At the end of a small cylinder's rod, a short link must be able to swing while it is pulled and pushed. This part connects the two. Positions are from the axis of the link's pin.

- Pin: 10 mm diameter, 24 mm long; it must stay put while the link turns on it.
- Link: 14 mm wide, with an eye of 10.5 mm radius. It swings between 2° and 25° from the rod's axis.
- Rod: 12 mm, with an M8 stub 8.5 mm long. Its shoulder lies 20 mm behind the pin and must seat against this part.
- Load: 550 N along the rod, in pull.
- A plate ahead of the pin comes as near as 17 mm.
- Water drips on it now and then.

200 are needed every year.

The part is a fork with a threaded back. Loads are light, so its sizes follow from the fits. I mill it from C45 and blacken it; steel gives a short thread and a pressed pin a firm hold.

The slot is 14.4 mm wide, 0.2 mm clear of the link on each side. Its floor lies 11.5 mm behind the pin, so the 10.5 mm eye passes with 1 mm to spare at any angle. What remains up to the rod's shoulder is a wall of 8.5 mm. The M8 thread runs right through it and is filled by the stub.

Over a width of 24 mm, the pin's whole length, the cheeks are 4.8 mm thick. The pin presses on them with 550 / (2 x 4.8 x 10) = 6 MPa. Their holes are reamed 0.03 mm under size to grip it.

The front is rounded to 10 mm about the pin, which keeps it 7 mm from the plate.

The part in CadQuery (millimetres):

```python
"""Clevis."""

import cadquery as cq

M8 = 8
LEAD = 0.4  # chamfer at the mouth
PRESS = -0.03

EQ_PIN_D = 10
CLEVIS_L = 20
CLEVIS_R = 10
CLEVIS_HALF = 12
CLEVIS_THROAT = 11.5
CLEVIS_GAP = 7.2

part = (
    cq.Workplane("XZ")
    .moveTo(0, CLEVIS_R)
    .lineTo(-CLEVIS_L, CLEVIS_R)
    .lineTo(-CLEVIS_L, -CLEVIS_R)
    .lineTo(0, -CLEVIS_R)
    .threePointArc((CLEVIS_R, 0), (0, CLEVIS_R))
    .close()
    .extrude(CLEVIS_HALF, both=True)
)

throat = (
    cq.Workplane("XY")
    .box(2 * CLEVIS_L, 2 * CLEVIS_GAP, 2 * CLEVIS_L, centered=(False, True, True))
    .translate((-CLEVIS_THROAT, 0, 0))
)
part = part.cut(throat)

# pin
part = part.faces("<Y").workplane(origin=(0, 0, 0)).hole(EQ_PIN_D + PRESS)
part = part.faces("<Y").edges(cq.selectors.RadiusNthSelector(0)).chamfer(LEAD)

# rod thread
part = part.faces("<X").workplane(origin=(0, 0, 0)).hole(M8)
part = part.faces("<X").edges("%CIRCLE").chamfer(LEAD)

result = part
```
